In a robot's wrist, a cross shaft in one housing must drive a gear train in a second housing that tilts about the same axis. The two may be a few hundredths of a millimetre out of line. Design the first gear of that train.

The datum is the face of the shim beside the shaft's last bearing; distances run outward. The shaft has an involute spline of 23 teeth, module 1, 25°, from 0 to 19, with a groove for a 25 mm circlip at 16 to 17.3. The mating gear, carried by the tilting housing, has 42 teeth of module 2 at 20°, from 2 to 16, with its axis 102 mm away. The chamber's floor lies at −2 and its cover at 20, and the chamber is 132 mm across. The cover holds a ball bearing, 35 × 47 × 7, at 18 to 25.

It runs in grease at up to 2,010 rpm and 44 N m. Build rate: 600 robots a year, one gear each.

The gear runs true to the shaft. Its splined bore is 16 mm long, and a circlip in the shaft's groove holds it against the shim. An error of 0.05 mm between centres changes the backlash by only 2 × 0.05 × tan 20° = 0.04 mm.

A longer gear, with a journal in the cover's bearing and afloat on the spline, would be meant to run true to its mate instead, but it can't. The teeth push the gear aside with 730/cos 20° = 780 N at 9, close to the spline's middle at 9.5, while the bearing's middle lies at 21.5. One narrow ball bearing can't keep the gear from tilting, so the spline would carry 780 × 12.5/12 = 810 N and centre the gear on the shaft all the same. A shaft 0.03 mm out of line would then tilt it by 0.03/12, or 0.035 mm across the teeth's 14 mm, and they would bear at one end. So the gear ends at 16, and the cover's designer is asked to leave out the bearing, which would lie loose, and its 47 mm seat.

Module 2 at 102 mm between centres leaves 60 teeth against the mate's 42. They are 14 mm wide, like the mate's. A 2 mm boss on the inner side meets the shim and keeps the teeth 4 mm off the chamber's floor. The other side is flat for the circlip, and lies 4 mm off the cover.

The teeth carry 44/0.06 = 730 N, about 63 MPa in bending. 42CrMo4, turned, splined and hobbed, has ample strength for that, and its teeth can be induction hardened against wear.

The part in FreeCAD (millimetres):

```python
"""Upper gear."""

import math

import FreeCAD as App
import Part
from FreeCAD import Vector

Z = Vector(0, 0, 1)
LEAD_IN = 0.5  # chamfer on seats, spigots and shaft ends


class Gear:
    def __init__(self, module, teeth, z0, z1, pressure=20, backlash=0.15):
        self.module, self.teeth = module, teeth
        self.z0, self.z1 = z0, z1
        self.pressure, self.backlash = pressure, backlash
        self.radius = module * teeth / 2


UPPER_TEETH = Gear(2, 60, 2, 16)
CROSS_SPLINE = Gear(1, 23, 0, 16, 25, 0)
SPLINE_BORE = 21.4  # centred by its spline; a circlip on the shaft holds it against the shim
HUB = 34


def polar(radius, angle, z):
    return Vector(radius * math.cos(angle), radius * math.sin(angle), z)


def flank(gear, radius):
    """Half the angle that an involute tooth fills at a radius."""
    nominal = math.radians(gear.pressure)
    pressure = math.acos(min(gear.radius * math.cos(nominal) / radius, 1))
    return (math.pi * gear.module / 2 - gear.backlash) / (2 * gear.radius) + math.tan(nominal) - nominal - math.tan(pressure) + pressure


def turn(gear):
    """Revolves a turned piece's section."""
    hub, tip, bore = HUB / 2, gear.radius + gear.module, SPLINE_BORE / 2
    points = [
        (hub - LEAD_IN, 0), (hub, LEAD_IN), (hub, gear.z0),
        (tip - LEAD_IN, gear.z0), (tip, gear.z0 + LEAD_IN), (tip, gear.z1 - LEAD_IN), (tip - LEAD_IN, gear.z1),
        (bore + LEAD_IN, gear.z1), (bore, gear.z1 - LEAD_IN), (bore, LEAD_IN), (bore + LEAD_IN, 0),
    ]
    # the section stands in a tooth gap, so that the seam is cut away
    section = [polar(r, math.pi / gear.teeth, z) for r, z in points]
    return Part.Face(Part.makePolygon(section + section[:1])).revolve(Vector(0, 0, 0), Z, 360)


def tooth_gaps(gear):
    """The gaps between spur teeth, the first tooth on +x."""
    root, tip, step = gear.radius - 1.25 * gear.module, gear.radius + 1.25 * gear.module, 2 * math.pi / gear.teeth
    radii = (root, (root + tip) / 2, tip)
    left = [polar(r, flank(gear, r), gear.z0) for r in radii]
    right = [polar(r, step - flank(gear, r), gear.z0) for r in radii]
    outline = Part.Wire([
        Part.Arc(*left).toShape(),
        Part.makeLine(left[2], right[2]),
        Part.Arc(*right[::-1]).toShape(),
        Part.makeLine(right[0], left[0]),
    ])
    gap = Part.Face(outline).extrude(Z * (gear.z1 - gear.z0))
    return [gap.rotated(Vector(0, 0, 0), Z, 360 * k / gear.teeth) for k in range(gear.teeth)]


def spline_section(spline):
    """The corners of a hub's broached spline, with a tooth space on +x."""
    radii = [spline.radius + h * spline.module for h in (-0.85, -0.3, 0.4, 1.15)]
    return [polar(r, 2 * math.pi * k / spline.teeth + side * flank(spline, r), spline.z0)
            for k in range(spline.teeth) for side in (-1, 1) for r in radii[::-side]]


piece = turn(UPPER_TEETH)
piece = piece.cut(tooth_gaps(UPPER_TEETH))

corners = spline_section(CROSS_SPLINE)
broach = Part.Face(Part.makePolygon(corners + corners[:1])).extrude(Z * (CROSS_SPLINE.z1 - CROSS_SPLINE.z0))
result = piece.cut(broach)
Part.show(result)
```
